On each side of a field robot a long arm swings about a pivot shaft and joins the drive leg in front to the caster behind. This note is for the arm's main beam; ten a year. Datum: the pivot axis in the beam's upright mid-plane.

A steel boss, 55 mm in diameter and 62 long, sits crosswise on the axis and takes the shaft. The caster turns in an upright steel sleeve, 60 mm in diameter and 150 tall, centred 560 mm behind the axis and level with it at mid-height. The leg's steel head begins 100 mm ahead of the axis. All three become one piece with the beam.

The body's flank is 45 mm inboard of the mid-plane and must never be touched. The worst load comes when the front wheel hangs free: 600 N m of bending at the pivot. The ground is rough, and the arm is wet and muddy all season.

Box section does this job without any forming: mild steel, 50 x 150 mm with a 2.5 mm wall, sawn to length. It welds readily to the steel boss, sleeve and leg.

The height matches the sleeve, so the weld holds it along all its 150 mm. Bending is then no concern: at the boss hole the section modulus is about 33,000 mm³, and 600 N m give 18 MPa. The 50 mm width leaves 20 mm of air to the body.

The beam runs from 100 mm ahead of the axis to 540 behind, 640 mm in all. Its rear end is milled to a 30 mm radius, a saddle in which the sleeve lies before welding. A 55.2 mm hole through both walls takes the boss, which stands out 6 mm on each side for its welds. Powder coat covers the finished weldment.

CAD program (CadQuery, mm):

```python
"""Beam."""

import cadquery as cq

BEAM_W = 50
BEAM_H = 150
BEAM_FRONT = -100
BEAM_WALL, BEAM_R = 2.5, 5
HUB_D = 55
SWIVEL_Y = 560
SLEEVE_D = 60

BEAM_END = SWIVEL_Y - 20

bore = (
    cq.Workplane("XZ", origin=(0, BEAM_FRONT, 0))
    .rect(BEAM_W - 2 * BEAM_WALL, BEAM_H - 2 * BEAM_WALL)
    .extrude(BEAM_FRONT - BEAM_END)
    .edges("|Y")
    .fillet(BEAM_R - BEAM_WALL)
)
saddle = (
    cq.Workplane("XY", origin=(0, SWIVEL_Y, 0))
    .circle(SLEEVE_D / 2)
    .extrude(BEAM_H, both=True)
)
hub_hole = cq.Workplane("YZ").circle((HUB_D + 0.2) / 2).extrude(BEAM_W, both=True)

beam = (
    cq.Workplane("XZ", origin=(0, BEAM_FRONT, 0))
    .rect(BEAM_W, BEAM_H)
    .extrude(BEAM_FRONT - BEAM_END)
    .edges("|Y")
    .fillet(BEAM_R)
    .cut(bore)
    .cut(saddle)  # the saddle of the sleeve
    .cut(hub_hole)
)

result = beam
```
